A control arm turns on two side plates with a gas spring between them. This cover closes the gap between the plates and keeps fingers out. One is fitted in front and one behind. Sizes in mm from the pivot.

- Plates: round rims of radius 38, 65 over their outsides, in a fork 66 wide.
- The gas spring's lower eye, 16 across, is pinned to the fork and doesn't tip with the arm. Its middle is 24 from the pivot, in front and 33° below the horizontal.
- To be covered: from 48° above the horizontal to about 50° below it, with the arm upright.
- The arm tips forwards by 85°. A 6 mm cable rises in the middle plane, 4 behind the pivot, and must never be pinched.
- The front cover carries a welded cam, 4 high, its middle 16 beside the centre. A switch with a range of 1.5 looks at it from 44.5 below the pivot.
- 600 a year, the same piece front and rear.

The switch sets the thickness. From its face at 44.5 mm, the 4 mm cam and a gap of 1 mm leave 39.5 mm for the cover's outside. The rims are at 38 mm, so the sheet is 1.5 mm. It is S235, laser-cut and rolled to an arc of 100°.

The cover is 65 mm wide and lies on both rims, where it is welded. That leaves 0.5 mm to the fork on each side.

When the arm has tipped by about 44°, the front cover's lower edge comes round to the cable. A slot 12 mm wide starts at that edge and runs 50° up the arc, so the cable slides into it. At full tilt about 3 mm still separate the cable from the slot's end. The slot's side stays 4 mm from the cam. Behind the arm no cable needs it, but one piece serves both places.

Left open, the 12 mm slot lets a fingertip in, and the gas spring's eye reaches to 32 mm from the pivot, only 6 mm inside the sheet. As the arm tips, the front slot's end sweeps past the eye and can shear a finger. A narrower slot is no cure: one that passes a 6 mm cable still lets a fingertip reach the eye. So two lips of 3 mm rubber have to close the slot, front and rear. They are pieces of their own, four to an arm, and are asked of the arm's designer; the model below is the steel cover alone. Each lip is 33 mm long, as the slot is, and 16 mm wide: 10 mm are glued inside the sheet beside the slot, once the arm is welded and painted, and 6 mm reach to the slot's middle, where the lips meet. They leave 3 mm to the eye. At the cover's lower edge their meeting corners are cut off by 4 mm at 45°, so that the cable parts them and isn't pushed along.

The lips aren't proven. Each must yield by 3 mm to let the cable through, and rubber as soft as that may yield to a finger too, which also pushes it off its glue. Whether the lips pass the cable without pinching it, and still hold back a finger that pushes, must be tried on the first pair. Until they do both, the cover counts as one that doesn't keep fingers out, and no arm may go out with it. If no rubber does both, the lead engineer must find the cable another way, since only the cable needs the slot.

The model, in CadQuery:

```python
"""Shroud. Y is the pivot's axis. The arc is drawn from the horizontal (+X) downwards; fitted, it is turned up by 48 degrees."""

import cadquery as cq

KNUCKLE_R = 38
SHROUD_T = 1.5
ARM_WIDE = 70
ARM_WALL = 2.5

STRUT_GAP = ARM_WIDE - 2 * ARM_WALL
SHROUD_ARC = 100

part = (
    cq.Workplane("XY")
    .moveTo(KNUCKLE_R + SHROUD_T / 2, 0)
    .rect(SHROUD_T, STRUT_GAP)
    .revolve(SHROUD_ARC, (0, 0, 0), (0, 1, 0))
)

# for the cable; two rubber lips, glued in later, have to close it to fingers, which is still to be tried
slot = (
    cq.Workplane("XY")
    .moveTo(KNUCKLE_R + 1, 0)
    .rect(4, 12)
    .revolve(60, (0, 0, 0), (0, 1, 0))
    .rotate((0, 0, 0), (0, 1, 0), 50)
)

result = part.cut(slot)
```
